The forearm's elbow housing joins a seat plate below to a motor plate above, 152 mm apart. Design its wall. You may split it, but then both pieces should be the same. At two a robot that means 120 a year.

All sizes are from the elbow's axis. The seat plate takes a reducer with a 222 mm flange and M8 screws on a 206 circle. Inside stand a 172 mm grease cap and a vent pipe 74 mm from the axis. The motor's flange is 130 mm square. The forearm, 160 mm wide and 120 high, butts against the front, its underside level with the seat plate's top. It brings 2 kN m at 2 g. When the arm folds, the housing swings close to other parts, so keep it within 300 mm across.

A closed wall cannot be folded from one strip, because the last bend would trap it on the press. Two equal halves can. Each is 6 mm S235, laser-cut as a plain strip 152 mm high and folded four times by 45°, with an inside radius of 8 mm.

Together they make a housing 252 mm across with its corners cut by 45 mm. That leaves 15 mm of seat plate outside the reducer's flange and takes away the corners that would swing widest. Across the corners that are left it measures 298 mm, within the limit. A housing 270 mm across with its corners cut by 50 mm would leave 24 mm outside the flange, but measure 317 mm across its corners, 17 mm over. The designers of the seat and motor plates are asked to take the same outline, and the forearm's designer to make it 9 mm longer than a 270 mm housing would need, and to bring the ribs that run from its sides up to the cut corners, which also lie 9 mm further in. The front flat is 150 mm wide between its bends, so the forearm's sides meet the wall where the bends begin and it is stiff. There the wall falls back from the forearm's end by less than 1 mm, which the weld fills.

The seams lie at the sides, a quarter turn from the forearm's weld. As a tube the wall sees about 7 MPa (2 kN m / (π x 123² x 6)). The forearm's top pulls harder on the front flat: 2 kN m / 120 mm is 17 kN, 32 mm below the motor plate. With no help from the bends, the flat's 150 mm would give way at about 25 kN (2 x 150 x 235 x 6² / 4 x (1/32 + 1/120)), so 6 mm holds by a factor of 1.5. The wall has no holes.

The model, in build123d:

```python
"""Elbow shell."""

from build123d import *

HOUSING = 252
HOUSING_CUT = 45  # leaves 298 across the corners, which swing within 300
SHELL_T = 6
SHELL_H = 152
SHELL_BEND = 8


def bent_section(outside, t, radius, plane=Plane.XY):
    """A strip of thickness t inside the corners given, which run counter-clockwise."""
    points = [Vector(p) for p in outside]
    normals = [Vector(0, 0, 1).cross(b - a).normalized() for a, b in zip(points, points[1:])]
    inside = [p + (m + n) * t / (1 + m.dot(n)) for p, m, n in zip(points, normals[:1] + normals, normals + normals[-1:])]
    with BuildSketch(plane) as section:
        with BuildLine():
            FilletPolyline(*points, radius=radius + t)
            FilletPolyline(*inside, radius=radius)
            Line(points[0], inside[0])
            Line(points[-1], inside[-1])
        make_face()
    return section.sketch


def raise_sketch(sketch, amount):
    extrude(sketch, amount=amount, dir=(0, 0, 1))


def nose_path(width, back, tip, cut):
    half = width / 2
    return [(-half, back), (-half, cut - tip), (cut - half, -tip), (half - cut, -tip), (half, cut - tip), (half, back)]


SHELL_PATH = nose_path(HOUSING, 0, HOUSING / 2, HOUSING_CUT)

with BuildPart() as shell:
    raise_sketch(bent_section(SHELL_PATH, SHELL_T, SHELL_BEND), SHELL_H)

result = shell.part
```
